This is the base of a cleaning robot's sealed carriage, which rides 16 mm above the glass, so nothing may hang more than 2 mm below it. Measure y from the low wall's outer face and x from the centreline. Walls 8 mm thick stand at y = 0 to 8 (M4 screws at x = 0, ±82; dowels ±72), 90 to 98 (screws -81, -14; dowels -71, -24) and 237 to 245 (screws 0, ±72). A cover, 194 mm wide inside, is screwed sideways with M3 at y = 20, 122 and 225. A control board needs M3 at x = 10 and 70, y = 115 and 215, and sheds 3 W downward. Behind the carriage, two 10 mm cables each need room for a spare 64 mm turn. 300 a year.

One flat plate can do all of this: locate the walls, close the bottom, spread the board's heat and carry the cable. I laser-cut it from 6 mm 6061. The cover's M3 threads go into its edge, and 6 mm leaves 1.5 mm of metal above and below them.

It is 193.6 mm wide, 0.2 mm free of the cover on each side. Eight countersinks keep the screw heads flush underneath. The plate runs 2 mm past both end walls, because a 9 mm countersink centred 4 mm from the wall's face would otherwise break through the edge. Four reamed 4 mm holes take the dowels.

Beyond the rear wall the same plate goes on as a tray, 150 mm wide, to y = 430. The two spare turns lie on it side by side, across a 70 × 130 mm window. Two slots near its end take straps round the cables. Edges are chamfered and the plate is anodised, with the dowel holes masked.

CAD program (FreeCAD, mm):

```python
"""Carriage floor."""

import FreeCAD as App
import Part
from FreeCAD import Vector

X, Z = Vector(1, 0, 0), Vector(0, 0, 1)
SIDES = (-1, 1)
CLEAR = {3: 3.4, 4: 4.5, 5: 5.5, 8: 9}  # clearance holes for metric screws
CARRIAGE = (99, 100, 20, 245)
WALL = 8
FLOOR_T = 6
SKIN = 2
FLOOR_LIP, SINK_D = 2, 9  # the floors stand out past the plates, round the countersinks for ISO 10642 M4
DOWEL_D = 4
FLOOR_PLAY = 0.2
BULKHEAD_Y = 90
COVER_SCREWS = {CARRIAGE: (20, 122, 225)}
EDGE_TAP = {3: 9, 4: 11, 5: 14}
TRAY_W, TRAY_END, TRAY_WINDOW = 150, 430, (70, 130, 10)  # the carriage's floor runs on as a tray for spare cable
TIE_AT = (50, 405)
TIE_SLOT = (6, 24)
BOARD_HOLES = [(s * 50, t * 30) for s in SIDES for t in SIDES]
CARRIAGE_BOARD = App.Placement(Vector(40, 165, 0), App.Rotation(Z, 90))


def both_sides(point):
    return [(s * point[0], point[1]) for s in SIDES]


def board_holes(place):
    return [tuple(place.multVec(Vector(x, y, 0)))[:2] for x, y in BOARD_HOLES]


BULKHEAD_MID = BULKHEAD_Y + WALL / 2
FEET = {"Carriage face": (WALL / 2, (-82, 0, 82), (-72, 72)),
        "Carriage bulkhead": (BULKHEAD_MID, (-81, -14), (-71, -24)),
        "Carriage back": (CARRIAGE[3] - WALL / 2, (-72, 0, 72), ())}


def under(name, dowels=False):
    """Where a plate's screws, or its dowels, lie in the floor."""
    line, row = FEET[name][0], FEET[name][2 if dowels else 1]
    return [(u, line) for u in row]


def floor_half(housing):
    return housing[0] - SKIN - FLOOR_PLAY


def drill(centre, d):
    return Part.makeCylinder(d / 2, FLOOR_T + 2, Vector(*centre, -1))


def rounded_window(centre, width, length, radius):
    box = Part.makeBox(width, length, FLOOR_T + 2, Vector(centre[0] - width / 2, centre[1] - length / 2, -1))
    upright = [e for e in box.Edges if e.BoundBox.ZLength > FLOOR_T]
    return box.makeFillet(radius, upright)


half, back = floor_half(CARRIAGE), CARRIAGE[3] + FLOOR_LIP
outline = [(-half, -FLOOR_LIP), (half, -FLOOR_LIP), (half, back), (TRAY_W / 2, back),
           (TRAY_W / 2, TRAY_END), (-TRAY_W / 2, TRAY_END), (-TRAY_W / 2, back), (-half, back)]
points = [Vector(x, y, 0) for x, y in outline]
floor = Part.Face(Part.makePolygon(points + points[:1])).extrude(Z * FLOOR_T)
tray_corners = [e for e in floor.Edges if e.BoundBox.ZLength > FLOOR_T / 2 and abs(e.CenterOfMass.y - TRAY_END) < 0.01]
floor = floor.makeFillet(TRAY_WINDOW[2], tray_corners)

tools = [rounded_window((0, (CARRIAGE[3] + TRAY_END) / 2), *TRAY_WINDOW)]
tools += [rounded_window(centre, *TIE_SLOT, 1) for centre in both_sides(TIE_AT)]
for plate in FEET:
    for centre in under(plate):
        tools.append(drill(centre, CLEAR[4]))
        tools.append(Part.makeCone(SINK_D / 2, 0, SINK_D / 2, Vector(*centre, 0)))
    tools += [drill(centre, DOWEL_D) for centre in under(plate, True)]
tools += [drill(centre, 3) for centre in board_holes(CARRIAGE_BOARD)]
for s in SIDES:
    for y in COVER_SCREWS[CARRIAGE]:
        tools.append(Part.makeCylinder(3 / 2, EDGE_TAP[3], Vector(s * half, y, FLOOR_T / 2), X * -s))

result = floor.cut(tools)
Part.show(result)
```
